Leads climb the front wall of a drone's battery tub, just ahead of the sliding battery. Something must keep the battery's nose from catching or chafing them.

- Four ribs stand on the wall at 13.9 and 25.1 mm each side of the centre, 1.05 mm proud of it. They taper from 1.5 mm wide at the floor to 0.7 mm at the top. They end 42 mm above the tub's floor.
- Between them run a flat lead 25.5 mm wide, a ribbon 8.4 × 0.7 mm and two thin coaxes.
- A battery pushed fully home stops 0.75 mm from the ribs' faces at the floor; at least 0.4 mm must stay free.
- The battery is changed several times a day, by hand.
- The leads are laid first and covered afterwards.
- It lies beside lithium cells, so it must not feed a flame.
- 12,000 a year.

Only 0.35 mm is left for the cover once the running clearance is taken off. A moulded wall that thin over 50 mm would be hard to fill, so I cut it from 0.25 mm polycarbonate film, which leaves 0.5 mm to the battery. The V0 grade answers the flame requirement if it is rated at 0.25 mm; a rating earned on thicker sheet doesn't cover this film.

The shape is a plain rectangle of 51.6 × 41.4 mm, cut with a steel-rule die. Its width reaches across the outer ribs, so both side edges are backed to within 0.35 mm and the battery's nose finds nothing to lift. It starts 0.6 mm above the floor and ends level with the ribs' tops. The inner ribs support it in between, so the widest free span is about 27 mm. Corners have a radius of 1 mm, so that they don't peel or scratch a lead during fitting. The film is glued to the faces of the four ribs; the glue may be 0.1 mm thick at most, or it eats into the 0.4 mm that must stay free.

The model, in OpenSCAD:

```openscad
// Riser liner. Film over the leads on the front wall, 0.5 clear of a pack that is pushed right home.
//
// Drawn flat: x = 0 is the tub's centre, y runs up the wall from 0.6 above the tub's floor, and z = 0 is the face on the ribs.

$fn = 96;

LINER_T = 0.25;
RISER_RIBS = [13.9, 25.1];
RISER_Z = [54.6, 96];

module rect(u0, u1, v0, v1, r) {
    translate([u0 + r, v0 + r])
        offset(r = r)
            square([u1 - u0 - 2 * r, v1 - v0 - 2 * r]);
}

module riser_liner_plan() {
    rect(-RISER_RIBS[1] - 0.7, RISER_RIBS[1] + 0.7, 0, RISER_Z[1] - RISER_Z[0], 1);
}

linear_extrude(height = LINER_T)
    riser_liner_plan();
```
